- Ties the two fixed uprights of a stacker's mast together near their tops, and stiffens the plate that anchors the lift chains.
- Datum: truck's centre line (y), steering axis (x, forward), floor (z).
- Uprights: outsides of their webs at y = ±325, x = 592 to 692.
- Anchor plate: 15 thick, top at z = 1,443, behind the uprights, x = 505 to 592 (572 at the chains). Two chains pull it up at x = 533, y = ±190, with 5.4 kN each.
- Lift cylinders, 45 diameter, stand at x = 717, y = ±312.5. A strap steadies each; it needs two M6 threads per side at x = 673, z = 1,413 and 1,433.
- The moving mast head comes down to z = 1,490, and the chain anchors need the space below it, so nothing may stand above the anchor plate.
- Indoor use. One per truck, 60 a year.

One flat bar, bent round the rear of the mast, does three jobs: it closes the frame, it edges the anchor plate, and its ends carry the cylinder straps. It is laser-cut from 10 mm S235 and bent twice to an inside radius of 15, with 650 between its sides so that it slips over the uprights and welds to their webs.

It stands 40 high, top flush with the anchor plate. Each chain pulls 135 mm from an upright, so the pair bends the plate with 5.4 kN x 135 = 0.73 kN m. Plate and bar together see about 190 MPa at the anchor holes if the ends are taken as free. That is high for S235. The welds along both uprights relieve it, but it should be measured.

The arms end at x = 690, 2 short of the uprights' front. That ledge is too narrow for a fillet across their ends, so the welds run along their top and bottom edges, from x = 592 to 690. The M6 threads go straight into the 10 mm.

The part in CadQuery (millimetres):

```python
"""Cross tie. x and y are the truck's; z = 0 is the tie's top, 1443 above the floor."""

import cadquery as cq

EDGE_BREAK = 0.3  # on cut edges that a hand meets; what is too large for the tumbler is brushed
CHANNEL_W = 100
OUTER_X = 642
OUTER_Y = 325
TIE_X = 495
TIE_TOP = 1443
TIE_H = 40
TIE_T = 10
TIE_R = 15
STRAP_X = 662
STRAP_SCREWS = [(STRAP_X + 11, TIE_TOP - TIE_H / 2 + dz) for dz in (-10, 10)]


def block(back, end, half, r, h):
    """A block from back to end, h deep below z = 0, with its rear corners rounded."""
    return (
        cq.Workplane("XY", origin=(back, 0, -h))
        .box(end - back, 2 * half, h, centered=(False, True, False))
        .edges("|Z and <X")
        .fillet(r)
    )


def bow(back, end, half, t, r, h):
    """A flat bar bent round the rear of the mast; half is its inside."""
    return block(back, end, half + t, r + t, h).cut(block(back + t, end, half, r, h))


tie = bow(TIE_X, OUTER_X + CHANNEL_W / 2 - 2, OUTER_Y, TIE_T, TIE_R, TIE_H)

# the cut edges on both faces of the bar, but not those across its thickness
tie = tie.edges("(>Z or <Z or >X) and (not (>X and |Y))").chamfer(EDGE_BREAK)

screws = (
    cq.Workplane("XZ")
    .pushPoints([(x, z - TIE_TOP) for x, z in STRAP_SCREWS])
    .circle(6 / 2)
    .extrude(OUTER_Y + 2 * TIE_T, both=True)
)

result = tie.cut(screws)
```
